A pool robot needs a wear piece under its floor, to take the rub where it crosses a drain or a ridge. It sits in a recess that is open below and to the outer side.

Datum: x = 0 and y = 0 on a 3.3 mm hole in the recess's roof, z = 0 on the pool floor. The roof is 2.5 mm thick, flat from x −3.6 to 3.6 at z 14.5, and reached from above. From there the recess slopes to x −9.8 at z 11.7 and x −10.3 at z 7.5 in front, and to x 6.2 at z 13 and x 10.8 at z 7.6 behind. Its inner side wall is at y 8.5.

Keep at least 2 mm above the floor. The worst load is the whole robot, full of water, set down on one piece: 200 N. Water is chlorinated or salt. It must be replaceable with a screwdriver. We need 40,000 a year.

This piece should slide, wear slowly and cost little. Polypropylene does that, takes up hardly any water and moulds well.

The top follows the recess with about 0.3 mm of clearance. The screw has only 0.2 mm of play in its hole, so it takes a push from front or rear first, and the sloped walls back it up once it gives. The width is 16 mm. The sole lies at z 2.5, flat for 16 mm, with both ends sloping up, at 68° in front and 63° behind. That helps it over a low, rounded ridge, but an upright edge higher than 2.5 mm can stop the robot: at a friction of 0.3, riding up it would take a push of 6 to 11 times the load on the piece. Under 200 N the sole sees only 200 / 250 = 0.8 MPa. The screw's boss alone touches the roof, on the ring between its own 5.8 mm and the 3.3 mm hole, and sees 200 / 17.9 = 11 MPa. Polypropylene yields at about 30 MPa, so it holds.

A solid block would sink in as it cools, so I hollow it from above and leave a 2.5 mm sole. A 5.8 mm boss in the middle reaches the roof and takes a 2.9 mm thread-forming screw from above. Its 2.3 mm pilot ends at z 5, so no metal shows until the sole has worn through. The sides lean 2° both ways from the waist at z 7.5, where the mould parts.

CAD program (CadQuery, mm):

```python
"""Skid. Red wear skid, about its screw."""

import cadquery as cq

PILOT_29 = 2.3
BOSS_29 = 6
SKID_OUTLINE = [(-84.5, 2.5), (-68.5, 2.5), (-66, 7.5), (-70.5, 12.8), (-73, 14.2), (-80, 14.2), (-86, 11.5), (-86.5, 7.5)]
SKID_X = -76.5
SKID_W = 16


def post(d, z0, z1, draft=0.75):
    """A round pin, d across at z0, narrowing toward z1 by its draft."""
    return cq.Workplane("XY", origin=(0, 0, z0)).circle(d / 2).extrude(z1 - z0, taper=draft)


def boss(d, tip, root):
    return post(d, tip, root, -0.75)


def pilot(d, mouth, floor):
    """A cored hole, d across at its mouth."""
    return post(d, mouth, floor, 0.6)


top, waist = SKID_OUTLINE[4][1], SKID_OUTLINE[2][1]

side = cq.Workplane("XZ").polyline([(x - SKID_X, z) for x, z in SKID_OUTLINE]).close().extrude(10, both=True)
pocket = (
    cq.Workplane("XY", origin=(0, 0, 16))
    .placeSketch(cq.Sketch().rect(13, SKID_W - 5).vertices().fillet(1.5))
    .extrude(5 - 16, taper=1.5)
)

skid = (
    cq.Workplane("XY", origin=(0, 0, waist))
    .rect(30, SKID_W)
    .extrude(16 - waist, both=True, taper=2)
    .intersect(side)
    .cut(pocket)
    .union(boss(BOSS_29 - 0.2, top + 0.3, 4))
    .cut(pilot(PILOT_29, top + 1, 5))
)

result = skid
```
